Copper fuse clips lose their grip when they run hot, so springs must squeeze them from outside. Two work side by side on each clip. Heights are from the underside of the clip's foot.
- Clip: upright copper fingers, 2.5 mm thick, on both sides of the fuse's 6 mm knife.
- Seats for the spring's ends: a dimple, 4 mm wide, in each finger's outer face at height 50.5. These faces stand 9.3 mm apart when the clip is empty and 11 mm with a fuse.
- Way across: an eye of 3.6 mm through each finger at height 29. The knife's lower edge is at 39 and the screw ends below reach 14.3.
- Force: 85 N on the knife with the fuse in.
- It is threaded in by hand and must stay in place with the clip empty.
- 18,000 a year.

An open ring of round wire reaches both fingers from outside and crosses between them through the eyes, below the knife. A circle through dimples and eyes has a mean radius of 11.5 mm, and passes about 9 mm under the fuse.

The wire is 2.5 mm spring steel. The load bends the ring most at the side opposite its opening, 22.1 mm from the ends: 85 × 22.1 / 1.53 mm³ × 1.09 for the curve = 1,340 MPa. That is high but within reach of hard spring wire. In 2 mm wire the same load gives 85 × 22.1 / 0.785 = 2,390 MPa before any allowance for the curve, and the ring would set. The 2.5 mm wire also threads through the 3.6 mm eyes.

As fitted on an empty clip, the ends stand 8.7 mm apart, sunk slightly into the dimples. The ring is coiled tighter than this, so it already presses there and can't drop out, then stress relieved.

The part in OpenSCAD (millimetres):

```openscad
// Small ring spring, as fitted on an empty clip. It lies flat here, with its centre at the origin and its opening toward +y.
// On the clip +y points up, and the centre is 39.8 above the underside of the foot.

$fn = 96;

LEAF_T = 2.5;
BLADE_T = 4;
LEAF_X = (BLADE_T + LEAF_T) / 2;
FOOT_Z = LEAF_T / 2;
FINGER = [[3.7, 38], [3.25, 56], [5.5, 64]];  // formed leaning in, so that it lies flat on a fuse's knife
CLIP_LINE = [[20.25, FOOT_Z], [20.25, 12], [LEAF_X, 19], each FINGER];
RING_WIRE = 2.5;
RING_SINK = 0.3;
SMALL_RING = 11.5;
CLIP_SEAT = [50.5, 29, 3.6];

// The middle of a contact's leaf at height z.
function leaf_x(line, z) = lookup(z, [for (p = line) [p[1], p[0]]]);

// Where a ring's end lies in its dimple, from the contact's middle.
function ring_end(line, seat) = leaf_x(line, seat[0]) + LEAF_T / 2 - RING_SINK;

// Half the angle that a fitted ring stands open.
function ring_gap(radius, line, seat) = 90 - acos(ring_end(line, seat) / radius);

module ring(radius, line, seat) {
    gap = ring_gap(radius, line, seat);
    rotate([0, 0, 90 + gap])
        rotate_extrude(angle = 360 - 2 * gap)
            translate([radius, 0])
                circle(d = RING_WIRE);
}

ring(SMALL_RING, CLIP_LINE, CLIP_SEAT);
```
